Background: a soft air bellows runs along the back of each digit of a therapy glove. Its front end has to push on the fingertip without digging into the nail.

Requirements, from a datum on the bellows' axis at the end of its last fold:
- behind the datum the bellows' folds are 16 mm across;
- the bellows ends in a closed neck, 11.1 mm across and 5 mm long, then a half-round dome;
- a 16 mm wide elastic tape lies 9.5 mm below the axis on a cloth pocket and ends 15.5 mm ahead. Its top is curved to 13.5 mm radius on the thumb and 12 mm on the fingers;
- the bellows goes in after all sewing is done;
- push 17 N forward at 130 kPa, pull 7.6 N back under vacuum;
- one design for all digits, 150,000 a year.

The push acts 9.5 mm above the tape, so it tips the part onto the nail and lifts its heel. A curved plate 16 mm wide runs 15.5 mm ahead, to the end of the tape, and spreads that pressure. The two heel stitches see about 17 x 9.5 / 17.3 = 9 N between them. They lie under the bellows' last folds, so the plate is sewn first, through six holes.

Above it sits a domed cup with a 1.85 mm wall, open to the rear. It takes the bellows' closed end with a thin layer of cement. Two posts, 1.4 mm thick and 8.4 mm long, join cup and plate. In bending they carry 17 x 8.9 / 33, about 5 MPa, which is little for ABS. Radii of 1.5 mm blend them into the plate.

The mould's core forms the socket, the cavity the dome, and a slide from below the stitch holes.

CAD program (build123d, mm):

```python
"""Tip cap. Takes the bellows' thrust; two posts lead it into a plate that is sewn through rail and pocket before the bellows goes in.

The origin is on the bellows' axis in the middle of its closed neck, 2.5 mm ahead of the brief's datum, which lies at y = 2.5. Ahead is -y, and up from the nail is +z."""

import math
from build123d import *

UP = (Align.CENTER, Align.CENTER, Align.MIN)
DRAFT, PIN_TAPER = 1, 0.009  # on moulded walls, in degrees; on long core pins, per mm
SIDES = (-1, 1)
RAIL_DROP = 10
RAIL_T = 1
COLLAR_L = 5
COLLAR_TOP = 7.5
NECK_D = 11.1
BOND = 0.1
LEAD_IN = 0.3
FOOT_T = 1.2
STITCH_D = 1.3
TIP_POST_X, TIP_POST_T, TIP_PLATE_W, TIP_PLATE_L, TIP_HEEL = 3, 1.4, 16, 13, 6.3  # under the tip cap, ahead of it over the nail, and behind it
TIP_POST_AHEAD, TIP_BLEND, TIP_BLEND_Z = 6, 1.5, -8.9  # the posts run on under the dome, and blend into the plate at both ends
TIP_STITCHES = [(side * x, y) for side in SIDES for x, y in ((4.8, 4.3), (6.1, -8), (2.8, -10.8))]  # all through rail and pocket
THUMB_R = 12.5
CLOTH_DROP = RAIL_DROP + RAIL_T / 2  # bellows' axis to the cloth on the finger's back


def along(origin, direction):
    """A place whose z runs in that direction."""
    return Location(Plane(origin=origin, z_dir=direction))


def core_pin(diameter, length):
    """A passage that widens from z = 0, by the draft of its pin."""
    return Cone(diameter / 2, diameter / 2 + PIN_TAPER * length, length, align=UP)


SADDLE_R, SADDLE_Z = THUMB_R + RAIL_T, -CLOTH_DROP - THUMB_R - 0.1  # pressed into the rail by the stitches
FOOT_TOP = RAIL_T + FOOT_T - CLOTH_DROP
BORE_R = (NECK_D + BOND) / 2


def tip_socket():
    """The room in the tip cap: a seat for the bellows' closed end, with a lead-in."""
    half = COLLAR_L / 2
    with BuildPart() as socket:
        with BuildSketch():
            with BuildLine():
                Polyline((BORE_R, -half), (BORE_R + 0.05, half - LEAD_IN), (BORE_R + 0.05 + LEAD_IN, half), (0, half), (0, -half - BORE_R))
                CenterArc((0, -half), BORE_R, -90, 90)
            make_face()
        revolve(axis=Axis.Y)
    return socket.part


def stitch_pins(spots, length):
    """The pins that form closed stitch holes from below; each ends at its spot."""
    return [along(spot, (0, 0, -1)) * core_pin(STITCH_D, length) for spot in spots]


def tip_holes(length=6):
    return stitch_pins([(x, y, FOOT_TOP + 0.2) for x, y in TIP_STITCHES], length)


def tip_posts():
    with BuildPart() as posts:
        for toward, end in zip(SIDES, (TIP_POST_AHEAD, COLLAR_L / 2 - 0.1)):
            with BuildSketch(Plane.XZ):
                with Locations(*[(side * TIP_POST_X, -NECK_D / 2) for side in SIDES]):
                    Rectangle(TIP_POST_T, 3.7, align=(Align.CENTER, Align.MAX))
            extrude(amount=-toward * (end + TIP_BLEND), taper=DRAFT)
            with BuildSketch(Plane.YZ):
                with Locations((toward * (end + COLLAR_L / 2), TIP_BLEND_Z)):
                    RectangleRounded(COLLAR_L, COLLAR_L, TIP_BLEND, align=(Align.CENTER, Align.MIN))
            extrude(amount=TIP_PLATE_W / 2, both=True, mode=Mode.SUBTRACT)
    return posts.part


r, half, posts, socket, holes = COLLAR_TOP - 0.05, COLLAR_L / 2, tip_posts(), tip_socket(), tip_holes()
with BuildPart() as cap:
    with BuildSketch(Plane.XY.offset(FOOT_TOP)) as plan:
        edge = [(TIP_PLATE_W / 2 - abs(y) * math.tan(math.radians(DRAFT)), y) for y in (-TIP_PLATE_L, 0, TIP_HEEL)]
        Polygon(*edge, *[(-x, y) for x, y in edge[::-1]], align=None)
        fillet(plan.vertices().group_by(Axis.Y)[0], 5)
    extrude(amount=-THUMB_R / 2)
    for amount in (-TIP_HEEL, TIP_PLATE_L):
        with BuildSketch(Plane.XZ):
            with Locations((0, SADDLE_Z)):
                Circle(2 * SADDLE_R)
                Circle(SADDLE_R + FOOT_T + 0.1, mode=Mode.SUBTRACT)
                Circle(SADDLE_R - 0.1)
        extrude(amount=amount, taper=-0.6 * DRAFT, mode=Mode.SUBTRACT)
    with BuildSketch():
        with BuildLine():
            Polyline((0, -half - r), (0, half), (r, half), (r + 0.05, 0), (r, -half))
            CenterArc((0, -half), r, -90, 90)
        make_face()
    revolve(axis=Axis.Y)
    add(posts)
    add([socket, *holes], mode=Mode.SUBTRACT)

result = cap.part
```
